600 a year of this part are needed. It forms the inner end of a drone's plug-in arm and joins the arm tube to a socket on the body. Datum: the face that meets the socket's end, z outward along the tube.

- Socket: 42 mm bore to 12.3 mm deep, a cone to 40 mm at 15 mm deep, then 40 mm to 40.5 mm deep. The joint must be watertight.
- Keyway in the 42 mm bore: 3.1 mm wide, 10 mm long, open to the socket's end.
- Tube: 34.925 mm outside, 0.7 mm wall, starting at z = 2.5. On its top, at z = 28, it has a 3.1 mm hole for a rivet.
- A hand ring pulls the arm home. Its lip, 35.3 mm inside, bears at z = 2.5, and the ring is 46.4 mm inside below it.
- Connector plate: 37.85 x 2 mm, inner face at z = -35, with a 3 mm tab out to radius 19.8, opposite the key. Three wires pass.
- Bending: 10.5 N m.
- The tube's top lies at the key on half of the arms, and 90 degrees clockwise from it, seen from the tube's outer end, on the others.

All the working faces are concentric, so I turn the part from 7075 tube in two chuckings.

- **In the tube:** a sleeve of 33.3 mm, 32 mm long, leaves a glue gap of 0.11 mm in the 33.525 mm bore. Its wall is 0.85 mm. With a modulus of 685 mm³, 10.5 N m gives 15 MPa.
- **Shoulder:** 46 mm across and 2.5 thick. It passes the ring's bore and gives its lip a broad seat.
- **In the socket:** 41.95 mm for 12 mm, then 39.95 mm to a depth of 35. The groove, 37.6 mm across, lies in the plain 40 mm bore and squeezes a 1.5 mm O-ring by 20 %.

The key is a 3 mm pin pressed into a 2.98 mm hole, 8 mm below the shoulder. A rivet fixes the angle in the tube. Its hole is drilled at two places 90 degrees apart, so one part makes arms of both kinds. A notch takes the connector plate's tab.

CAD program (FreeCAD, mm):

```python
"""Arm spigot."""

import math

import FreeCAD as App
import Part
from FreeCAD import Vector

PIN_SEAT = 2.98
CLOSE_HOLE = 3.1  # for a rivet
CCW_KEY = 90
STUB_END = 232
PLATE_T = 2
TUBE_D = 34.925
TUBE_END = 467
SLEEVE_D, SLEEVE_BORE, SPIGOT_SLEEVE_L, PLUG_SLEEVE_L = 33.3, 31.6, 32, 25  # bonded in the tube
RIVET_EDGE = 6.5
PILOT_D, PILOT_L, PILOT_STEP, SEAL_D, FLANGE_T = 42, 35, 12, 40, 2.5  # the seal runs in a smaller bore, beyond the keyway
SOCKET_OUT = 15
CARRIER_SEAT = 37.9
CARRIER_TAB = (3, 19.8)
KEY_Z = -8
SEAL_GROOVE = (37.6, -18.5, -16.5)
SPIGOT_X = STUB_END + SOCKET_OUT
TUBE_START = SPIGOT_X + FLANGE_T
RIVET_X = (TUBE_START + SPIGOT_SLEEVE_L - RIVET_EDGE, TUBE_END - PLUG_SLEEVE_L + RIVET_EDGE)
SPIGOT = [(SEAL_D - 0.05, -PILOT_L, 0.3), (SEAL_D - 0.05, -PILOT_STEP), (PILOT_D - 0.05, -PILOT_STEP, 0.5), (PILOT_D - 0.05, 0), (46, 0, 0.3), (46, FLANGE_T, 0.3),
          (SLEEVE_D, FLANGE_T), (SLEEVE_D, FLANGE_T + SPIGOT_SLEEVE_L, 0.5), (SLEEVE_BORE, FLANGE_T + SPIGOT_SLEEVE_L), (SLEEVE_BORE, 0.8), (35.6, -1.5), (35.6, -19.5),
          (37, -20.5), (37, PLATE_T - PILOT_L), (CARRIER_SEAT, PLATE_T - PILOT_L), (CARRIER_SEAT, -PILOT_L)]


def polar(r, angle):
    return (r * math.cos(math.radians(angle)), r * math.sin(math.radians(angle)))


def corners(section):
    """A turned section as points in the XZ plane, with its chamfers cut."""
    points = [Vector(p[0] / 2, 0, p[1]) for p in section]
    out = []
    for k, (p, given) in enumerate(zip(points, section)):
        beside = (points[k - 1], points[(k + 1) % len(points)])
        out += [p + (q - p).normalize() * given[2] for q in beside] if len(given) > 2 else [p]
    return out


def turned(section):
    """The solid of a section revolved about z."""
    points = corners(section)
    face = Part.Face(Part.makePolygon(points + points[:1]))
    return face.revolve(Vector(0, 0, 0), Vector(0, 0, 1), 360)


def band(inner, outer, z0, z1):
    """The solid of a groove, a ring or a thread's depth."""
    return turned([(inner, z0), (outer, z0), (outer, z1), (inner, z1)])


def hole(at, way, d, depth):
    """The cutter of a hole in a face whose outward normal is way."""
    return Part.makeCylinder(d / 2, depth, at, way * -1)


TOPS = [Vector(-1, 0, 0), Vector(*polar(1, 180 - CCW_KEY), 0)]  # the side of a coupling that is up, for either hand


def rivet_holes(z):
    return [hole(top * (TUBE_D / 2) + Vector(0, 0, z), top, CLOSE_HOLE, 4) for top in TOPS]


spigot = turned(SPIGOT)
spigot = spigot.cut(band(SEAL_GROOVE[0], PILOT_D + 1, *SEAL_GROOVE[1:]))
spigot = spigot.cut(hole(Vector(-PILOT_D / 2, 0, KEY_Z), Vector(-1, 0, 0), PIN_SEAT, 5))

tab_w = CARRIER_TAB[0] + 0.1
tab_slot = Part.makeBox(8, tab_w, 2 * PLATE_T, Vector(SEAL_D / 2 - 4, -tab_w / 2, -PILOT_L - PLATE_T))
spigot = spigot.cut(tab_slot)  # takes the tab that clocks the carrier

for cutter in rivet_holes(RIVET_X[0] - SPIGOT_X):
    spigot = spigot.cut(cutter)

result = spigot
Part.show(result)
```
